- One of two side plates that join a camera arm's upper link to its shoulder drum. The other plate takes the drive torque; this one runs on a bush and limits the swing.
- Datum: shoulder axis, link upright, seen from outside; angles count from forward, upward first.
- Bush: 38 across, 10 long, with a 1.6 mm flange on the drum's side. The drum's end face is 2 from this part.
- Link's foot: 140 wide, from 130 to 150 above the axis. M10 threads at x -45, 0, 45 and 8 mm dowels at x ±60, all 140 up.
- Stop: a screw head on the drum, 13 across and 8 high, 46 from the axis at 195°. The link leans forward 80°; it must stop 3° beyond either end, against 450 N m at peak.
- An oil plug on the drum, 40 from the axis at -15°, must be reachable by key.
- Seawater. Two a year.

As the link leans forward, the drum's stop screw seems to travel round this cheek from 195 to 275°. I let its head run in a curved groove, 14 wide, whose ends catch it 3° beyond the range. The head reaches 6 mm into the cheek, so the groove is 7 deep and a 12 mm plate keeps 5 mm behind it. At 450 N m the head presses with 9.8 kN, about 125 MPa on 6061-T6.

The round end has a radius of 60, which leaves 7 mm outside the groove. From there the sides widen to the foot's 140 mm. Three 11 mm holes take the screws, and two 8.1 mm holes fit over the dowels.

A 12 mm hole lets a key reach the oil plug with the link upright. There is also a 40 mm hole between bush and foot. The outline is cut by laser; bush seat, groove and holes are milled in one set-up so that the stop angles hold.

The model, in CadQuery:

```python
"""Shoulder idle cheek."""

from math import cos, degrees, radians, sin
import cadquery as cq


def polar(radius, angle):
    return radius * cos(radians(angle)), radius * sin(radians(angle))


CLEAR = {3: 3.4, 4: 4.5, 5: 5.5, 6: 6.6, 8: 9, 10: 11, 12: 13.5}
CAP_HEAD = {3: (5.5, 2.5), 4: (7, 3), 5: (8.5, 4), 6: (10, 5), 8: (13, 6), 10: (16, 8), 12: (18, 10)}  # ISO 4762: head, key
DOWEL_PLAY = 0.1
SHOULDER_REACH = 80
FILL_R = 40
FILL_ACCESS = 12

# a screw head in a drum's cap runs in a groove of the idle cheek
STOP_SCREW = 8
STOP_ANGLE = -30
STOP_GROOVE = 14
STOP_DEPTH = 7
STOP_BEYOND = 3

FLAT_ANGLE = 255
STOP_R = 46
CHEEK_BUSH_D = 38
FOOT_T = 20

# Upper arm
FOOT = 150
FOOT_W = 140
CHEEK_T = 12
CHEEK_R = 60
SCREW = 10
BOLTS = (-45, 0, 45)
DOWEL = 8
DOWELS = (60, -60)
CHEEK_HOLE = (0, 92, 40)


def foot_spots(xs):
    return [(x, FOOT - FOOT_T / 2) for x in xs]


def link_cheek():
    """From the joint's axis to the foot of the link's tube."""
    half, r = FOOT_W / 2, CHEEK_R
    x, y, d = CHEEK_HOLE
    return (
        cq.Workplane("XY")
        .moveTo(r, 0)
        .lineTo(half, FOOT - 2 * FOOT_T)
        .lineTo(half, FOOT)
        .lineTo(-half, FOOT)
        .lineTo(-half, FOOT - 2 * FOOT_T)
        .lineTo(-r, 0)
        .threePointArc((0, -r), (r, 0))
        .close()
        .extrude(CHEEK_T)
        .faces(">Z")
        .workplane(origin=(0, 0, 0))
        .pushPoints([(x, y)])
        .hole(d)
        .pushPoints(foot_spots(BOLTS))
        .hole(CLEAR[SCREW])
        .pushPoints(foot_spots(DOWELS))
        .hole(DOWEL + DOWEL_PLAY)
    )


def on_cheek(angle):
    """Where an angle of a drum's cap lies on the idle cheek, with the joint straight."""
    return FLAT_ANGLE - angle - 90


def stop_groove(reach):
    """The stop screw's head meets its ends just beyond the joint's range."""
    more = STOP_BEYOND - degrees((STOP_GROOVE - CAP_HEAD[STOP_SCREW][0]) / 2 / STOP_R)
    start = on_cheek(STOP_ANGLE) - more
    end = on_cheek(STOP_ANGLE) + reach + more
    middle = (start + end) / 2
    inner, outer = STOP_R - STOP_GROOVE / 2, STOP_R + STOP_GROOVE / 2
    return (
        cq.Workplane("XY")
        .moveTo(*polar(outer, start))
        .threePointArc(polar(outer, middle), polar(outer, end))
        .tangentArcPoint(polar(inner, end), relative=False)
        .threePointArc(polar(inner, middle), polar(inner, start))
        .tangentArcPoint(polar(outer, start), relative=False)
        .close()
        .extrude(STOP_DEPTH)
    )


cheek = (
    link_cheek()
    .pushPoints([(0, 0)])
    .hole(CHEEK_BUSH_D)
    .pushPoints([polar(FILL_R, on_cheek(180))])
    .hole(FILL_ACCESS)
    .cut(stop_groove(SHOULDER_REACH))
)

result = cheek
```
